In a tissue-cutting machine a thin plastic ribbon closes a slot in front of a moving slide. This part joins the ribbon's free end to the spring that keeps it taut.

- Ribbon: 62 mm wide, 0.125 thick, lying on the part's top face. It has two 3.2 mm holes, 4 mm in from its end and 15 mm to each side of the middle, for M3 button-head screws 4 mm long.
- Spring: wire hook on the centreline, 6 mm beyond the ribbon's end. It pulls with 1.5 to 4.7 N.
- The part hangs free between the two and travels 64 mm along the pull.
- On its way it passes an opening 74 mm wide, whose top edge is 3.5 mm above the ribbon's underside. Keep within 6 mm below the ribbon.
- Dry, with some paraffin dust. 600 a year.

The pull is under 5 N, so threads and an even grip on the ribbon decide the shape, not strength. A flat of mild steel 3 mm thick gives an M3 screw six turns of thread without nuts, which would hang below.

The front is as wide as the ribbon, 62 mm, so that the film's edges don't curl. Behind the screws the plate tapers to 6 mm at its rear end, past the spring's eye. The eye is 3.5 mm, on the centreline, so the ribbon is drawn straight, and 2.25 mm of steel stay behind it. All outer corners are rounded by 2 mm, as they move close to the film.

It is laser cut in one outline, tapped in a jig, tumbled and zinc plated. No bend is needed.

CAD program (CadQuery, mm):

```python
"""Ribbon ledge."""

import cadquery as cq

RIBBON_W = 62
LEDGE_W, LEDGE_T, LEDGE_SCREWS, LEDGE_EYE = 20, 3, [(-15, -4), (15, -4)], 6

ledge = (
    cq.Workplane("XY")
    .polyline(
        [
            (-RIBBON_W / 2, -9),
            (RIBBON_W / 2, -9),
            (RIBBON_W / 2, 1),
            (3, LEDGE_W / 2),
            (-3, LEDGE_W / 2),
            (-RIBBON_W / 2, 1),
        ]
    )
    .close()
    .extrude(LEDGE_T)
    .edges("|Z")
    .fillet(2)
)
ledge = (
    ledge.faces(">Z")
    .workplane(origin=(0, 0, LEDGE_T))
    .pushPoints(LEDGE_SCREWS)
    .hole(3)
)
ledge = (
    ledge.faces(">Z")
    .workplane(origin=(0, 0, LEDGE_T))
    .pushPoints([(0, LEDGE_EYE)])
    .hole(3.5)
)

result = ledge
```
